Floor plate of a 100 kg combat robot under a spinning shell; one yearly. Datum: mast axis, plate top, 27 mm above the arena. Millimetres; ± repeats by half a turn.
- Mast: 60.3 post dips 6 in; eight M10 on 150, first 22.5°.
- Wheels 150×50 at ±(240,0), axle 48 up, drawn 51 outward.
- Bulkheads, M8 from below: ±(150.1,−52), ±(150.1,55), ±(150.1,113).
- Ball supports: 63.7 bodies at ±(0,285), three M5 on 77, first outward.
- Six bump stops from 0°: M6 at radius 336, ±17 across; heels at radius 350.
- Battery straps, M6: ±(141,198), ±(−81,198).
- Electrics, M5 pairs, centre/turn/spacing: (36,−124)/0/62, (−25,122)/0/80, (−226,−170)/−55/176, (−70,−126)/0/104, (116,32)/90/44, (52,108)/0/44, ±(75,−75)/45/42.
- Clips, M5: (96,126), (−125,−40).
- Control box, M4: (174,149), (174,173), (236,149), (236,173).
- Charge socket, facing down: (−116,20), 17×10 mouth, M3 25 apart.
- Motors, 110 across, at ±(134,−134), 8 above; need air.

Mast shear: 13 kN.

Nearly everything bolts to this plate, so its hole pattern matters more than its outline. I laser-cut it from 7.94 mm 6061-T6, 700 mm across, which puts its edge against the stops' heels.

The thickness suits the fastenings. An M6 thread gets 1.3 diameters, so no nuts are needed below. The M8 countersunk heads, 5 mm deep, stay flush underneath. At the mast, 13 kN over eight M10 bolts is 20 MPa of bearing pressure.

Each wheel slot is 150 × 132 mm and ends at 318 mm from the axis. The wheel drawn off its axle reaches 316 mm. At the plate's top face the wheel is 115 mm long, which leaves 8 mm at each end.

Openings of 96 mm let air to the motors. Round windows and a bay under each battery take out weight. Edges and the lower mouths of the threads are broken by 0.3 mm, because hands and leads meet them.

CAD program (CadQuery, mm):

```python
"""Base plate. Here z = 0 is its underside, 7.94 below the datum on its top; z points up."""

import math
import cadquery as cq

CLEAR = {3: 3.4, 4: 4.5, 5: 5.5, 6: 6.6, 8: 9, 10: 11, 12: 13.5}  # ISO 273 medium
SINK = {6: 13.5, 8: 18}  # countersinks for ISO 10642
EDGE_BREAK = 0.3


def polar(radius, angle, centre=(0, 0)):
    return centre[0] + radius * math.cos(math.radians(angle)), centre[1] + radius * math.sin(math.radians(angle))


def circle_of(diameter, count, first=0, centre=(0, 0)):
    return [polar(diameter / 2, first + 360 * k / count, centre) for k in range(count)]


def both_sides(points):
    """The chassis repeats after half a turn about the mast."""
    return [(side * x, side * y) for side in (1, -1) for x, y in points]


SHELL_MOTOR_R, SHELL_MOTOR_ANGLE = 190, -45
BASE_D = 700
BASE_T = 7.94
WHEEL_SLOT_X, WHEEL_SLOT, WINDOW_CORNER = 243, (150, 132), 10  # long enough to draw the wheel off its axle
BASE_VENT_D, BASE_BAY = 96, (140, 50)  # under each shell motor and each battery
BASE_WINDOWS = [((120, -250), 84), ((194, -206), 56), ((250, -140), 84), ((110, 272), 64)]
BLOCK_ANGLES = [60 * k for k in range(6)]
BLOCK_SCREWS = [(336, -17), (336, 17)]
SUPPORT_Y = 285
GUIDE_D = 64
SUPPORT_SCREWS = circle_of(77, 3, 90)
FOOT_SCREWS = circle_of(150, 8, 22.5)
POST_HOLE = 60.6
GEARBOX_X = 158
BULKHEAD_T = 15.875
BULKHEAD_SCREWS = (-52, 55, 113)
BULKHEAD_FEET = both_sides([(GEARBOX_X - BULKHEAD_T / 2, y) for y in BULKHEAD_SCREWS])
BATTERY_AT = (30, 198)
STRAP_SCREW_X = 111
STRAP_SCREWS = both_sides([(BATTERY_AT[0] + side * STRAP_SCREW_X, BATTERY_AT[1]) for side in (1, -1)])
CONTACTOR_AT, FUSE_AT, RESISTOR_AT = ((36, -124), 0, 31), ((-25, 122), 0, 40), ((-226, -170), -55, 88)
SHELL_CONTROLLER_AT, BREAKER_AT, CHARGE_BREAKER_AT = ((-70, -126), 0, 52), ((116, 32), 90, 22), ((52, 108), 0, 22)
POSTS_AT = [(at, 45, 21) for at in both_sides([(75, -75)])]  # power posts, plus and minus; open from above until the deck, the plate over them, goes on
POWER_SCREWS = [polar(side * half, turn, at) for at, turn, half in (CONTACTOR_AT, FUSE_AT, RESISTOR_AT, SHELL_CONTROLLER_AT, BREAKER_AT, CHARGE_BREAKER_AT, *POSTS_AT) for side in (1, -1)]
CHARGE_AT = (-116, 20)
CHARGE_EARS = 12.5
CHARGE_WINDOW = (17, 10)
CHARGE_SCREWS = [(CHARGE_AT[0] + side * CHARGE_EARS, CHARGE_AT[1]) for side in (1, -1)]
BOX_AT = (200, 161)
MOUNTS = [(x, y) for x in (-26, 36) for y in (-12, 12)]
BOX_MOUNTS = [(BOX_AT[0] + x, BOX_AT[1] + y) for x, y in MOUNTS]
LEAD_CLIP, LOOM_CLIP = (10, 13, 5.34, 285), (13, 14, 6.21, 290)  # bore, from its axis to the screw, and the straight and the arc of the liner
LEAD_CLIPS_AT, LOOM_CLIP_AT = [((62, 0), 0), ((50, -103), 0), ((-112, -40), 180)], ((96, 140), -90)  # place and turn
*_, BASE_CLIP_SCREW = [polar(LEAD_CLIP[1], turn, at) for at, turn in LEAD_CLIPS_AT]
LOOM_CLIP_SCREW = polar(LOOM_CLIP[1], *LOOM_CLIP_AT[::-1])
SHELL_MOTORS = both_sides([polar(SHELL_MOTOR_R, SHELL_MOTOR_ANGLE)])
BASE_THREADS = {3: CHARGE_SCREWS, 4: BOX_MOUNTS, 5: POWER_SCREWS + [LOOM_CLIP_SCREW, BASE_CLIP_SCREW] + both_sides([(x, y + SUPPORT_Y) for x, y in SUPPORT_SCREWS]),
                6: STRAP_SCREWS + [polar(y, a + 90, polar(x, a)) for a in BLOCK_ANGLES for x, y in BLOCK_SCREWS]}


def windows(size, corner, places):
    return cq.Workplane("XY").pushPoints(places).rect(*size).extrude(BASE_T).edges("|Z").fillet(corner)


def base_blank():
    outline = (
        cq.Workplane("XY")
        .circle(BASE_D / 2)
        .circle(POST_HOLE / 2)
        .pushPoints(both_sides([(0, SUPPORT_Y)])).circle(GUIDE_D / 2)
        .pushPoints(SHELL_MOTORS).circle(BASE_VENT_D / 2)
        .pushPoints(FOOT_SCREWS).circle(CLEAR[10] / 2)
    )
    for at, d in BASE_WINDOWS:
        outline = outline.pushPoints(both_sides([at])).circle(d / 2)
    return (
        outline.extrude(BASE_T)
        .cut(windows(WHEEL_SLOT, WINDOW_CORNER, both_sides([(WHEEL_SLOT_X, 0)])))
        .cut(windows(CHARGE_WINDOW, 1, [CHARGE_AT]))
        .cut(windows(BASE_BAY, WINDOW_CORNER, both_sides([BATTERY_AT])))
    )


def underside(plate, points):
    """Places on the underside, where the workplane's y runs backwards."""
    return plate.faces("<Z").workplane(origin=(0, 0, 0)).pushPoints([(x, -y) for x, y in points])


base = base_blank().faces("|Z").edges().chamfer(EDGE_BREAK)
base = underside(base, BULKHEAD_FEET).cskHole(CLEAR[8], SINK[8], 90)
for d, places in BASE_THREADS.items():
    base = underside(base, places).cskHole(d, d + 2 * EDGE_BREAK, 90)

result = base
```
